Needed: 200,000 compound gears a year for the third and fourth stages of a steering servo, passing 100 mN m at stall in greased, damp, warm running up to 60 °C. The gear turns freely on a fixed 1.2 mm steel pin and rests on the 2.0 mm nose of the gear below, which is z = 0.

On one side, 6.6 mm away, a pinion with 9 teeth (module 0.3, 25 degrees, tips 3.42 mm) drives it from z = -0.15 to 2.1 and must be reduced 35:9. That pinion's own wheel turns just below, with its top at z = -0.15. On the opposite side, 7.2 mm away, this gear drives a 25-tooth wheel (module 0.4, 20 degrees, tips 10.9 mm) at 2.5:1 from z = 2.15 to 6.45. That wheel's hub, 3.0 mm across, runs down past z = 0. A fixed boss ends the space at z = 6.6.

At 100 mN m this gear has the most highly stressed teeth in the train, so it is moulded in nylon with 30% glass. Root stress is estimated at 73 MPa in the wheel and 67 in the pinion. Damp, this nylon bears about 110 at room temperature but only about 80 at 60 °C, which leaves the wheel barely a tenth in hand; both are to be tested, damp and at 60 °C.

The wheel has 35 teeth and a 2.0 mm face. Its 10.9 mm tip diameter passes the neighbouring hub with about 0.25 mm to spare. The 10-tooth pinion stands on it and runs up to z = 6.45, the full height of the wheel that it drives. About 1.0 mm of plastic remains between its roots and the bore.

The 1.23 mm bore runs the whole length and keeps the gear upright on its pin. Chamfered tips at the pinion's top lead the next wheel on during assembly.

Three pin gates feed it evenly from below. They stand in wells 0.5 mm deep, so their 0.4 mm stubs can't rub on the wheel underneath.

The part in build123d (millimetres):

```python
"""Third gear."""

import math
from collections import namedtuple
from build123d import *

LEAD_IN = 0.2
Stage = namedtuple("Stage", "module angle pinion wheel centres shift pinion_d wheel_d backlash clearance")
STAGE_3 = Stage(0.3, 25, 9, 35, 6.6, 0.25, 3.42, 10.9, 0.07, 0.1)
STAGE_4 = Stage(0.4, 20, 10, 25, 7.2, 0.05, 4.98, 10.9, 0.07, 0.1)
PINION_ROOT_ROUND = 0.35  # in modules
WHEEL_ROOT_ROUND = 0.22  # in millimetres: it rises to just under the flank that the pinion's tip works on


def involute(angle):
    return math.tan(angle) - angle


def wheel_shift(stage):
    alpha, teeth = math.radians(stage.angle), stage.pinion + stage.wheel
    working = math.acos(stage.module * teeth / 2 * math.cos(alpha) / stage.centres)
    return teeth * (involute(working) - involute(alpha)) / (2 * math.tan(alpha)) - stage.backlash / (2 * stage.module * math.sin(alpha)) - stage.shift


RUN_PLAY = 0.03  # of the gear on its pin, on the diameter
Z_DECK = 17.9
FACE_GAP = 0.15
END_FLOAT = 0.15
LONG_PIN_D = 1.2
SHORT_SOCKET = 1.2
SOCKET_FLOOR = 0.45
FACE_1, FACE_2, FACE_3, FACE_4 = 0.9, 1.25, 2.0, 4.3
WEB_2 = 0.8
Wells = namedtuple("Wells", "circle diameter depth gate_d")  # of the pin gates
WELLS_3 = Wells(5.6, 1.8, 0.5, 0.8)  # they hide the gates' stubs from the wheel underneath
GATES = 3
WELL_TAPER = 0.1
STUB_H = 0.4
PINION_L = 1.25
PINION_PROUD = 0.1
Z_GEAR_1 = Z_DECK + FACE_GAP
Z_PINION = Z_GEAR_1 + FACE_1 + PINION_PROUD - PINION_L
Z_HOOD_CEILING = Z_PINION + PINION_L + END_FLOAT
Z_SHORT_PIN = Z_HOOD_CEILING + SOCKET_FLOOR
Z_HOOD = Z_SHORT_PIN + SHORT_SOCKET
Z_GEAR_2 = Z_HOOD + WEB_2 - FACE_2
Z_GEAR_3 = Z_GEAR_2 + FACE_2 + FACE_GAP
Z_WHEEL_4 = Z_GEAR_3 + FACE_3 + FACE_GAP
Z_WHEEL_4_TOP = Z_WHEEL_4 + FACE_4
UP = (Align.CENTER, Align.CENTER, Align.MIN)
DOWN = (Align.CENTER, Align.CENTER, Align.MAX)


def underside(x, y, z):
    """A place on a face that looks down."""
    return Location((x, y, z), (180, 0, 0))


def polar(radius, degrees):
    return (radius * math.cos(math.radians(degrees)), radius * math.sin(math.radians(degrees)))


def involute_gear(stage, teeth, shift, tip_d, mate_d, root_round, first_tooth):
    """Outline of a spur gear with rounded roots that clear its mate's tips; one tooth points along first_tooth."""
    module, alpha = stage.module, math.radians(stage.angle)
    base_r, tip_r = module * teeth / 2 * math.cos(alpha), tip_d / 2
    root_r = stage.centres - mate_d / 2 - stage.clearance
    foot_r = max(base_r, root_r + root_round)
    at_base = (math.pi / 2 + 2 * shift * math.tan(alpha)) / teeth + involute(alpha)
    half = lambda r: math.degrees(at_base - involute(math.acos(min(base_r / r, 1))))
    radii = [foot_r + (tip_r - foot_r) * (k / 4) ** 1.5 for k in range(5)]
    pitch, slope = 360 / teeth, math.degrees(math.acos(min(base_r / foot_r, 1)))
    with BuildSketch() as outline:
        with BuildLine():
            for k in range(teeth):
                a = first_tooth + k * pitch
                down, up = a + half(foot_r), a + pitch - half(foot_r)
                Spline(*[polar(r, a - half(r)) for r in radii])
                ThreePointArc(polar(tip_r, a - half(tip_r)), polar(tip_r, a), polar(tip_r, a + half(tip_r)))
                Spline(*[polar(r, a + half(r)) for r in reversed(radii)])
                Spline(polar(foot_r, down), polar(root_r, a + pitch / 2), polar(foot_r, up), tangents=(polar(-1, down - slope), polar(1, up + slope)))
        make_face()
    return outline.sketch


def pinion_outline(stage, toward):
    """Outline of the stage's pinion, with a tooth toward its wheel."""
    return involute_gear(stage, stage.pinion, stage.shift, stage.pinion_d, stage.wheel_d, PINION_ROOT_ROUND * stage.module, toward)


def pinion(stage, toward, length):
    """The stage's pinion, standing on z = 0; the teeth's upper ends lead the wheel in."""
    module = stage.module
    with BuildPart() as teeth:
        extrude(pinion_outline(stage, toward), amount=length)
        with BuildSketch(Plane.XZ):
            with Locations(((stage.pinion_d + module) / 2, length)):
                Polygon((0, 0), (-module, 0), (0, -module), align=None)
        revolve(axis=Axis.Z, mode=Mode.SUBTRACT)
    return teeth.part


def wheel(stage, toward):
    """Outline of the stage's wheel, with a gap toward its pinion."""
    return involute_gear(stage, stage.wheel, wheel_shift(stage), stage.wheel_d, stage.pinion_d, WHEEL_ROOT_ROUND, toward + 180 / stage.wheel)


def gate_wells(wells):
    """The wells in a compound gear's underside in which its pin gates stand; a deep well holds the stub that its gate leaves."""
    with BuildPart() as hollows:
        with PolarLocations(wells.circle / 2, GATES):
            Cone(wells.diameter / 2, wells.diameter / 2 - WELL_TAPER, wells.depth, align=UP)
            if wells.depth > STUB_H:
                with Locations((0, 0, wells.depth)):
                    Cylinder(wells.gate_d / 2, STUB_H, align=DOWN, mode=Mode.SUBTRACT)
    return hollows.part


height = Z_WHEEL_4_TOP - Z_GEAR_3
with BuildPart() as gear:
    extrude(wheel(STAGE_3, 0), amount=FACE_3)
    with Locations((0, 0, FACE_3)):
        add(pinion(STAGE_4, 180, height - FACE_3))
    with Locations(underside(0, 0, 0)):
        CounterSinkHole((LONG_PIN_D + RUN_PLAY) / 2, LONG_PIN_D / 2 + LEAD_IN, height, 90)
    add(gate_wells(WELLS_3), mode=Mode.SUBTRACT)

result = gear.part
```
